Six wires leave the rear end of a hot plate in a hair straightener, and they must not lie against the metal or each other. Design the piece that sorts them. There are two plates per tool, so 200,000 a year, and it sees up to 235 °C.

Datum: the plate's rear end and its inner floor. The space is 14.8 mm wide between the plate's feet and 4.9 mm high, up to the floor of a carrier that slides on afterwards, from the front. Four of the wires are 1.2 mm thick and the temperature sensor's two are 0.8 mm. They leave at 1.6, 3.6 and 5.6 mm either side of the middle. At the rear end they should be 2 mm or more off the plate.

The heater ends 12 mm ahead of the datum. It is 1.3 mm thick, in a 0.1 mm film pouch that reaches 6 mm behind it and stays open at the rear, with one lead near each side. It must not creep backward by more than 0.5 mm.

Silicone insulates, gives way to the wires and can be squeezed in place, so nothing else has to fasten it. It is compression moulded. The grade has to be proved at 235 °C.

The block is 5 mm long and 14.4 mm wide. At 5.3 mm it is 0.4 mm taller than the space, so the carrier clamps it. With a square edge, those 0.4 mm would stand in the way of the carrier's edge, which would push the block back, away from the heater. So the front edge of its open side has a bevel 1.5 mm long and 0.8 mm high, which starts 0.4 mm clear of the carrier's floor. The slope still pushes the block back a little, so it is held from behind while the carrier slides on. Six slots, open on the side away from the plate, let the wires be pressed in. They are 1.1 mm wide and so grip a 1.2 mm wire lightly. The two 0.8 mm wires lie loose in theirs, and the carrier's floor keeps them in. Their roofs slope from 0.3 mm off the plate at the front to 2 mm at the rear, which leads the wires away from the metal.

A tongue 2 mm wide and 1.3 mm thick reaches 6.7 mm forward, the last 5.7 mm of it in the pouch, between the heater's leads. It ends 0.3 mm behind the heater and stops it there.

The part in CadQuery (millimetres):

```python
"""Wire separator."""

import cadquery as cq

LEAD_D = 1.2
PLATE_L = 90
PLATE_X = -167
REAR = PLATE_X + PLATE_L / 2
HEATER = (70, 15, 1.3)
HEATER_X = -169
FILM = 0.1
SEPARATOR = (5, 14.4, 5.3)
BEVEL = (1.5, 0.8)  # length and height
LEAD_Y = (-5.6, -3.6, -1.6, 1.6, 3.6, 5.6)


def across(outline, half=40):
    """A side outline (x, z) drawn out to both sides."""
    return cq.Workplane("XZ").polyline(outline).close().extrude(half, both=True)


def make_separator():
    """Its ramped slots lead the six wires away from the plate; its tongue enters the film pouch between the heater's two, and stops the heater.

    z = 0 is the plate's inner floor, and the block hangs down from it. x runs rearward from the block's middle, 2.5 mm ahead of the plate's rear end.
    PLATE_X, REAR and HEATER_X are measured from the tool's hinge instead.
    """
    length, width, height = SEPARATOR
    tongue = REAR - length - HEATER_X - HEATER[0] / 2 - 0.3
    separator = cq.Workplane("XY", origin=(0, 0, -height)).box(length, width, height, centered=(True, True, False))
    bevel = across([(-length / 2, -height), (-length / 2, BEVEL[1] - height), (BEVEL[0] - length / 2, -height)])
    separator = separator.cut(bevel)  # the carrier slides on over it, from the front
    slot = across([(-length / 2, -0.3), (length / 2, -2), (length / 2, -height), (-length / 2, -height)], LEAD_D / 2 - 0.05)
    for y in LEAD_Y:
        separator = separator.cut(slot.translate((0, y, 0)))
    return separator.union(
        cq.Workplane("XY", origin=(-(length + tongue) / 2, 0, -FILM - HEATER[2]))
        .rect(tongue, 2)
        .extrude(HEATER[2])
    )


result = make_separator()
```
